Riders of a home exercise machine want their drink in reach, in an ordinary 73 mm bicycle bottle holding 0.75 litres. The holder hangs on an upright post by two steel tabs, each 32 mm wide, 18 mm high and centred on an M5 screw; the screws are 64 mm apart, one above the other, with heads 9.5 mm across. Above the holder the post carries a round cover, 134 mm across and 114 mm wide; its axis runs crosswise, 178 mm above the upper screw and 34 mm behind the tabs' faces. The holder must let the bottle be pulled out with one hand and stand 100 N when someone rams it in. To stay clear of knees, it may reach 100 mm out from the tabs' faces. Sweat and spilled drinks will get on it. Quantity: 20,000 a year.

One loop of 5 mm mild steel wire makes back, floor and hoop, so there is a single piece to bend and weld to the tabs. Black paint afterwards keeps sweat off the steel.

Two uprights lie on the tabs, 26 mm apart, and clear the screw heads by almost 6 mm. At 136 mm below the lower screw the wires turn outward as two arms under the bottle, then rise and close in a hoop nearly 90 mm above them. The bottle must rise about 86 mm to clear the hoop, and the round cover hangs over its back. With arms just below the lower tab, 100 mm higher, the cover would be 220 mm above them, and 0.75 litres at 73 mm across stand at least 179 mm tall: that would leave 41 mm. So the uprights run on down to arms 320 mm below the cover, which leaves 320 - 86 = 234 mm for the bottle's body and cap.

Between uprights and hoop a 73 mm bottle has about 0.5 mm of play. The crosspiece that joins the uprights' tops would stand 2.2 mm into the bottle's back, more than that play. So it lies 260 mm above the arms, higher than the bottle's body, which leans out slightly to pass it when lifted. The open sides are only 67 mm wide, so it can't slip out there.

Ramming in with 100 N, about 37 mm from the uprights, bends two wires: 100 x 37 / 24.5 = 150 MPa, below the 235 MPa of this steel. The uprights carry the same moment all the way up to the lower tab, so their length adds no stress. It lets the arms swing about 3.5 mm toward the post, which is 4.5 mm away. All bends are 8 mm in radius. The wire's ends meet on the upper tab, where the weld covers the joint.

CAD program (FreeCAD, mm):

```python
"""Bottle holder.

x runs across, z is the height above the ground, and the post's axis is at x = y = 0.
The tabs' outer faces lie at y = -33.75, and the bottle stands on their -y side.
"""

import math

import FreeCAD as App
import Part
from FreeCAD import Vector


def mirrored(corners):
    """The corners of a right half, followed by those of the left."""
    return [*corners, *((-c[0], *c[1:]) for c in reversed(corners) if c[0])]


CAGE_SCREWS = (778, 842)  # bottle cage standard: M5, 64 apart
CAGE_WIRE = 5
CAGE_BEND = 8
# Arms and hoop hang low, so that the bottle clears the hoop before it meets the cover above.
CAGE = mirrored([(13, -36.25, 902), (13, -36.25, 642), (35, -106, 640), (36, -104, 728), (0, -114, 726)])
CAGE_LINE = [(*CAGE[0][:2], CAGE_SCREWS[1] - 0.3), *CAGE[1:], CAGE[0], (*CAGE[0][:2], CAGE_SCREWS[1] + 0.3)]


def centre_line(corners, radius):
    """A polyline in space with its corners rounded."""
    points = [Vector(*c) for c in corners]
    edges = []
    start = points[0]
    for before, corner, after in zip(points, points[1:], points[2:]):
        u = (before - corner).normalize()
        v = (after - corner).normalize()
        half = u.getAngle(v) / 2
        setback = radius / math.tan(half)
        middle = corner + (u + v).normalize() * (radius / math.sin(half) - radius)
        bend_start = corner + u * setback
        bend_end = corner + v * setback
        edges.append(Part.LineSegment(start, bend_start).toShape())
        edges.append(Part.Arc(bend_start, middle, bend_end).toShape())
        start = bend_end
    edges.append(Part.LineSegment(start, points[-1]).toShape())
    return Part.Wire(edges)


path = centre_line(CAGE_LINE, CAGE_BEND)
profile = Part.Wire(Part.makeCircle(CAGE_WIRE / 2, Vector(*CAGE_LINE[0]), Vector(0, 0, -1)))

result = path.makePipeShell([profile], True, False)
Part.show(result)
```
